Closing a white indoor cabinet and carrying an open display on four posts, this board takes 250 N on its upper face with under 2 mm of sag, and up to 34 N m at each post's foot when someone pulls the display forward. From the middle of its front edge, side panels (outer faces 600 mm apart, 380 mm deep) are centred at 291 mm each way, with cam bolts for 5 mm holes at 50 and 330 mm back and 8 mm dowels standing up 11 mm at 82 and 298 mm; a 3 mm back panel, 575.5 mm wide, enters up to 6 mm at 371 mm; and M8 post bolts rise at 260 mm each way, 135 and 345 mm back. Underneath, 3.5 x 16 screws hold door latches (25.5 and 54.5 mm each way, 24 mm back) and wall brackets (200 mm each way, 330 and 350 mm back); 300 are needed a year.

Stiffness decides the thickness here, because any bending of this board also tilts the posts. I choose 22 mm melamine-faced MDF, 1.8 times as stiff as 18 mm. Over the 564 mm between the sides, 250 N spread out sags it about 0.7 mm. It is routed to 598 x 378 mm, leaving 1 mm for edge band all round.

Only the four 9 mm post holes go right through, and the posts cover them. Everything else is blind and bored from the underside in one setting: 5 mm cam-bolt holes and 8.1 mm dowel holes 12 mm deep, and 2.5 mm screw pilots 15 mm deep, which leave 7 mm of board above.

The groove for the back is 3.3 mm wide and 6 mm deep, and stops short of both ends so that it stays hidden. How well the board holds the post feet under the forward pull has to be tested.

The model, in FreeCAD:

```python
"""Cabinet top, drawn upside down: its underside lies on z = 0, and the origin is the middle of the banded front edge."""

import FreeCAD as App
import Part
from FreeCAD import Vector

WIDTH = 600
DEPTH = 380
BOARD, TOP_T = 18, 22
BAND = 1
INNER_X = WIDTH / 2 - BOARD
SIDE_X = WIDTH / 2 - BOARD / 2
BACK_Y = 371
GROOVE_W, GROOVE_DEPTH = 3.3, 6
GROOVE_L = 2 * (INNER_X + GROOVE_DEPTH) + GROOVE_W
BRACKET_X = 200
BRACKET_HOLES = (30, 50, 70)  # from the wall; the last two set the box off a skirting board
PITCH = 32
CAM_YS = (50, DEPTH - 50)
CAM_BOLT_PILOT = 5
DOWEL_HOLE = 8.1
DOWEL_YS = (CAM_YS[0] + PITCH, CAM_YS[1] - PITCH)
FACE_DEPTH = 12
DOOR_CLEAR = 3.5  # behind the door: room for the push that frees its latch
PILOT_D, PILOT_DEPTH = 2.5, 15  # for 3.5 x 16 screws
LATCH_X = 40
LATCH_OUT = 2.5
LATCH_SCREWS = 29
LATCH_SCREW_IN = 24
STRIKE_T = 1
LATCH_Y = LATCH_OUT + STRIKE_T - DOOR_CLEAR
SHELF_D = 280
SHELF_Y = DEPTH - SHELF_D
POST_X = 260
POST_IN = 35
FRONT_Y, REAR_Y = SHELF_Y + POST_IN, DEPTH - POST_IN
BOLT_HOLE = 9
TOP_SIZE = (WIDTH, DEPTH, TOP_T)
BOTH = (-1, 1)
CAM_BOLT_HOLES = [(s * SIDE_X, y) for s in BOTH for y in CAM_YS]
DOWEL_HOLES = [(s * SIDE_X, y) for s in BOTH for y in DOWEL_YS]
POST_HOLES = [(s * POST_X, y) for y in (FRONT_Y, REAR_Y) for s in BOTH]
LATCH_HOLES = [(s * LATCH_X + k * LATCH_SCREWS / 2, LATCH_Y + LATCH_SCREW_IN) for s in BOTH for k in BOTH]
BRACKET_PILOTS = [(s * BRACKET_X, DEPTH - y) for s in BOTH for y in BRACKET_HOLES[:2]]


def board(length, width, thickness, end_band=BAND):
    """A board, cut short of its finished size by the bands."""
    return Part.makeBox(
        length - 2 * end_band,
        width - 2 * BAND,
        thickness,
        Vector(end_band - length / 2, BAND, -thickness),
    )


def holes(points, diameter, depth):
    """Cylinders that reach down from z = 0, one at each point."""
    return [Part.makeCylinder(diameter / 2, depth, Vector(x, y, -depth)) for x, y in points]


def groove():
    """The round-ended groove for the back, as a solid to cut away."""
    x, r = (GROOVE_L - GROOVE_W) / 2, GROOVE_W / 2
    low, high = BACK_Y - r, BACK_Y + r
    outline = Part.Wire([
        Part.LineSegment(Vector(-x, low, 0), Vector(x, low, 0)).toShape(),
        Part.Arc(Vector(x, low, 0), Vector(x + r, BACK_Y, 0), Vector(x, high, 0)).toShape(),
        Part.LineSegment(Vector(x, high, 0), Vector(-x, high, 0)).toShape(),
        Part.Arc(Vector(-x, high, 0), Vector(-x - r, BACK_Y, 0), Vector(-x, low, 0)).toShape(),
    ])
    return Part.Face(outline).extrude(Vector(0, 0, -GROOVE_DEPTH))


def end_board(size):
    """The board with its holes for cam bolts and dowels, and a stopped groove for the back."""
    return board(*size).cut(
        holes(CAM_BOLT_HOLES, CAM_BOLT_PILOT, FACE_DEPTH)
        + holes(DOWEL_HOLES, DOWEL_HOLE, FACE_DEPTH)
        + [groove()]
    )


result = end_board(TOP_SIZE).cut(
    holes(POST_HOLES, BOLT_HOLE, TOP_T)
    + holes(LATCH_HOLES + BRACKET_PILOTS, PILOT_D, PILOT_DEPTH)
)
Part.show(result)
```
